This is the flexible guard at the tail of a slope mower: it stops stones near the ground, yet gives way to clippings and humps. Taking heights from firm ground and x from the machine's middle, it hangs against a steel plate whose lower edge is at 98 mm, between side plates 612 mm apart, which also end at 98 mm; below them it hangs between the tracks, whose inner edges are 654 mm apart. Five M5 screws at height 108 mm, x 0, ±140 and ±280, pass through it, and a steel strip clamps it from 98 to 118 mm. It should end within 20 mm of the ground without dragging on the flat. It works in sun, wet grass and mud, and we need 300 a year.

It must bend thousands of times outdoors, so it is EPDM sheet, which stands sun and water. At 5 mm thick it hangs by its own weight; its resistance to stones is to be tested. The outline is flat, so one steel-rule die cuts edge, holes and slits in a stroke, and the die is cheap enough for 300 a year.

The sheet is 600 mm wide at the top, 6 mm clear of each side plate, and runs from the strip's top edge at 118 mm down to 15 mm. Below the side plates, though, this width would leave a gap of 27 mm beside each track, and a stone could fly through it. So the sheet widens to 640 mm from 90 mm down, which leaves 7 mm to each track and 8 mm under each side plate, and makes the outer flaps 137 mm wide; the same die cuts it. The corners of the step are rounded to 5 mm, so that the rubber doesn't tear from them.

Four slits, at x ±60 and ±180, make five flaps 114 to 137 mm wide, so a hump lifts one flap and the others stay down. Each slit is 6 mm wide and 65 mm high with a round end, which resists tearing, and stops 18 mm below the strip. The screw holes are 5.5 mm.

CAD program (CadQuery, mm):

```python
"""Curtain."""

import cadquery as cq

CLEAR = {4: 4.5, 5: 5.5, 6: 6.6, 8: 9, 10: 11}  # clearance holes
CURTAIN_W, CURTAIN_T, CURTAIN_Z, CURTAIN_SLIT = 600, 5, (15, 118), (6, 65)
CURTAIN_SKIRT = (640, 90, 5)  # wider below the side plates, to close the gaps beside the tracks: width, top edge, corner radius
CURTAIN_SLITS, CURTAIN_SCREWS = (-180, -60, 60, 180), [(x, 108) for x in (-280, -140, 0, 140, 280)]


def guard_plate(width, low, high, t, hole):
    """A plate across the tail with the curtain's row of holes; its y is the height."""
    return (
        cq.Workplane("XY")
        .box(width, high - low, t, centered=(True, True, False))
        .translate((0, (low + high) / 2, 0))
        .faces(">Z")
        .workplane(origin=(0, 0, t))
        .pushPoints(CURTAIN_SCREWS)
        .hole(hole)
    )


width, top, corner = CURTAIN_SKIRT
skirt = (
    cq.Workplane("XY")
    .center(0, (CURTAIN_Z[0] + top) / 2)
    .rect(width, top - CURTAIN_Z[0])
    .extrude(CURTAIN_T)
)
slits = (
    cq.Workplane("XY")
    .pushPoints([(x, CURTAIN_Z[0]) for x in CURTAIN_SLITS])
    .slot2D(2 * CURTAIN_SLIT[1], CURTAIN_SLIT[0], 90)
    .extrude(CURTAIN_T)
)

curtain = (
    guard_plate(CURTAIN_W, *CURTAIN_Z, CURTAIN_T, CLEAR[5])
    .union(skirt)
    .edges("|Z")
    .edges(cq.selectors.BoxSelector((-width, top - 1, -1), (width, top + 1, CURTAIN_T + 1)))
    .fillet(corner)  # against tearing
    .cut(slits)
)

result = curtain
```
